Behind each of a treadmill's two belts there is a gap into which a finger could be drawn. Your part closes it; two are needed a year.

It lies on a flat steel step and is held by three M4 screws in the step, in a row across the belt at 0 and ±110 mm. Take that row and the step's top face as datum.

- The roller's axis lies 78 mm in front of the row and 20.5 mm below the face. The belt's outside runs at a radius of 34.5 mm and is 315 mm wide.
- As the belt stretches, the roller is moved back by up to 20 mm, and the guard has to follow.
- The gap to the belt must stay at about 6 mm.
- The step's front edge is 20 mm in front of the row, and its rear edge 34 behind.
- Across the belt there are 330 mm of room.

Shoes may scrape it.

The guard has to move with the roller, so it is a separate flat plate that slides on the step. It is cut by laser from 3 mm DC01 sheet and needs no bend.

At the height of the step's face, a 6 mm gap puts the front edge 43 mm in front of the screws: √(40.5² − 20.5²) = 35 mm behind the roller's axis. The plate is 328 mm wide, which covers the 315 mm belt and leaves 2 mm of the room free.

Three slots, 4.5 mm wide with 20 mm between their end centres, give the same travel as the roller. With a new belt the screws stand at the slots' rear ends; as the belt stretches, the plate goes back. A depth of 52 mm leaves 6.7 mm of metal behind the slots, and in the rearmost position the plate still ends on the step. The front overhangs by 23 mm at most. Corners have a 3 mm radius.

The model, in CadQuery:

```python
"""Guard lip. Follows its belt in slots, and so keeps the gap too narrow for a finger.

The origin is the middle of the front edge, on the step's top face, and +y points to the rear. With a new belt the row of screws lies at y = 43.
"""

import math
import cadquery as cq

CLEAR = {3: 3.4, 4: 4.5, 5: 5.5, 6: 6.6, 8: 9, 10: 11, 12: 13.5}  # ISO 273, medium
BELT_Z = 300
BELT_T = 2
DRUM_D = 65
REAR_Y = 610
DRUM_BEARING = (25, 52, 15)  # 6205
AXLE_D, AXLE_Z = DRUM_BEARING[0], BELT_Z - BELT_T - DRUM_D / 2
SIDE_H = 50
SIDE_TOP = AXLE_Z - AXLE_D / 2
SIDE_LOW = SIDE_TOP - SIDE_H
TAIL_TAKE_UP = 20
TAIL_ANGLE = (120, 80)
TAIL_T = 3
TAIL_GAP = 6
TAIL_Z = SIDE_LOW + TAIL_ANGLE[1]
LIP_W, LIP_SCREW_X, LIP_SCREW_Y = 52, (-110, 0, 110), 688
TREAD_IN = 330
LIP_Y = REAR_Y + math.sqrt((DRUM_D / 2 + BELT_T + TAIL_GAP) ** 2 - (TAIL_Z + TAIL_T - AXLE_Z) ** 2)

lip = (
    cq.Workplane("XY")
    .box(TREAD_IN - 2, LIP_W, TAIL_T, centered=(True, False, False))
    .edges("|Z")
    .fillet(3)
    .faces(">Z")
    .workplane(origin=(0, 0, 0))
    .pushPoints([(x, LIP_SCREW_Y - LIP_Y - TAIL_TAKE_UP / 2) for x in LIP_SCREW_X])
    .slot2D(TAIL_TAKE_UP + CLEAR[4], CLEAR[4], 90)
    .cutThruAll()
)

result = lip
```
